A cast aluminium carrying handle needs an outer skin that is pleasant to hold in frost and matches the instrument's plastic covers. The casting carries the weight; the skin takes only the hand's squeeze and knocks. Heights count from the frame's top face, widths from the middle.
- Casting under the skin: ends slope from 89.2 at the foot to 78.2 at height 77.7, flanks from 28.7 to 12.7; edges rounded by 2.7. Its top is open: a pocket 20 wide, 148 long and 13 deep lies under the skin.
- Further in, the casting steps out by 2.3 and stays visible. The step runs from 83 at the foot to 75.5 at height 70.5, and on across under the grip's top. The skin ends there, flush.
- Fingers reach a fixing screw through each end: the casting's window is 29 wide at height 12.5 and 12 wide at 57.
- A raised stripe on the covers, about 35 wide where it meets the handle, should end on the skin.
- Outdoors, -20 to +50 °C; 600 a year.

The skin is an arch over the casting's ends and top, injection moulded in PC-ABS like the covers. A wall of 2.2 in the 2.3 step leaves 0.1 for glue and brings the surfaces flush. Wall and step both grow by 0.4 towards the top of the flanks. Over the casting's pocket the wall spans 20 unbacked: a palm's 200 N over 80 of its length bends it to 8 MPa, and PC-ABS bears about 50.

The slopes help the mould. The ends lean 11 in 80 and the flanks 16 in 80, so the shell draws straight off its core. Only the two windows need slides, and they widen outward by 1.6 over 20 so that the slides come free.

At the step the shell stays 0.2 back, and its foot ends 0.3 above the frame, so it never carries the handle's clamping force. The outer edges are rounded by 5 for the hand. In frost the skin spares only the palm: the fingers hook under the grip, where the painted casting is bare up to height 70.5. The underside is 39 round its curve, and each flank is bare for 6 more below the skin. The skin must end at the step, so the handle's designer is asked for a rubber strip there, 2 thick, 50 wide and 120 long, glued under the grip and up both flanks to 0.5 below the skin. It stands 2 proud of the flanks, and the shell's edge needs no change for it. On each end a low pad, 35 wide at the foot and 9 high, takes up the covers' stripe. A pad of 31 would fall 2 short of the stripe on each side.

The model, in build123d:

```python
"""Handle shell."""

from functools import cache
from build123d import *

HEIGHT = 430
SIDE_Y = 83
FRAME_TOP = 350
HANDLE_H, HANDLE_FOOT, HANDLE_TOP, HANDLE_SKIN = HEIGHT - FRAME_TOP, (31, 91.5), (15, 80.5), 2.2
HANDLE_SEAM_H = 70.5
WINDOW_H = (12.5, 57)
ADD, CUT, KEEP = Mode.ADD, Mode.SUBTRACT, Mode.INTERSECT


def polygon(*corners):
    """A sketch through corners (u, v); a third number rounds its corner, or chamfers it if negative."""
    with BuildSketch() as s:
        Polygon(*[c[:2] for c in corners], align=None)
        for u, v, size in (c for c in corners if len(c) > 2):
            corner = s.vertices().sort_by_distance((u, v, 0))[0]
            fillet(corner, size) if size > 0 else chamfer(corner, -size)
    return s.sketch


def mirrored(*half):
    return polygon(*half, *[(-c[0], *c[1:]) for c in reversed(half) if c[0]])


def panel(u0, u1, v0, v1, r=0):
    with BuildSketch() as s:
        with Locations(((u0 + u1) / 2, (v0 + v1) / 2)):
            RectangleRounded(u1 - u0, v1 - v0, r) if r else Rectangle(u1 - u0, v1 - v0)
    return s.sketch


def prism(sketch, low, high, on=Plane.XY, mode=ADD):
    extrude(on.offset(low) * sketch, high - low, dir=on.z_dir, mode=mode)


def taper(*levels, on=Plane.XY, mode=ADD):
    """A straight loft through (sketch, height) pairs: walls with draft."""
    loft([on.offset(h) * sketch for sketch, h in levels], ruled=True, mode=mode)


def block(x0, x1, y0, y1, z0, z1, mode=ADD):
    prism(panel(x0, x1, y0, y1), z0, z1, mode=mode)


@cache
def handle_skin(inset=0):
    (x0, y0), (x1, y1) = ((x - inset, y - inset) for x, y in (HANDLE_FOOT, HANDLE_TOP))
    with BuildPart() as p:
        prism(mirrored((x0, 0), (x1, HANDLE_H - inset)), -100, 100, Plane.XZ)
        prism(mirrored((y0, 0), (y1, HANDLE_H - inset)), -50, 50, Plane.YZ, KEEP)
        fillet([e for e in p.edges() if e.center().Z > 1], 5 - inset)
    return p.part


def handle_seam(grow=0):
    """Within this outline the casting comes to the surface."""
    return mirrored((SIDE_Y + grow, -1), (SIDE_Y - 7.5 + grow, HANDLE_SEAM_H + grow, 3 + grow))


def handle_window(grow=0):
    return mirrored((14.5 + grow, WINDOW_H[0] - grow, 3 + grow), (6 + grow, WINDOW_H[1] + grow, 4 + grow))


def shell_windows():
    rooms = []
    for s in (1, -1):
        with BuildPart() as p:
            taper((handle_window(), s * 75), (handle_window(1.6), s * 95), on=Plane.XZ)
        rooms.append(p.part)
    return rooms


with BuildPart() as p:
    add(handle_skin())
    for s in (-1, 1):  # the covers' stripe ends here
        taper(*[(panel(-w, w, *sorted((s * (y - 3), s * y)), 1), h) for w, y, h in ((17.5, HANDLE_FOOT[1] + 1.5, 0), (15.5, HANDLE_FOOT[1] - 0.2, 9))])
    add(handle_skin(HANDLE_SKIN), mode=CUT)
    prism(handle_seam(0.2), -50, 50, Plane.YZ, CUT)
    add(shell_windows(), mode=CUT)
    block(-40, 40, -100, 100, -1, 0.3, CUT)

result = p.part
```
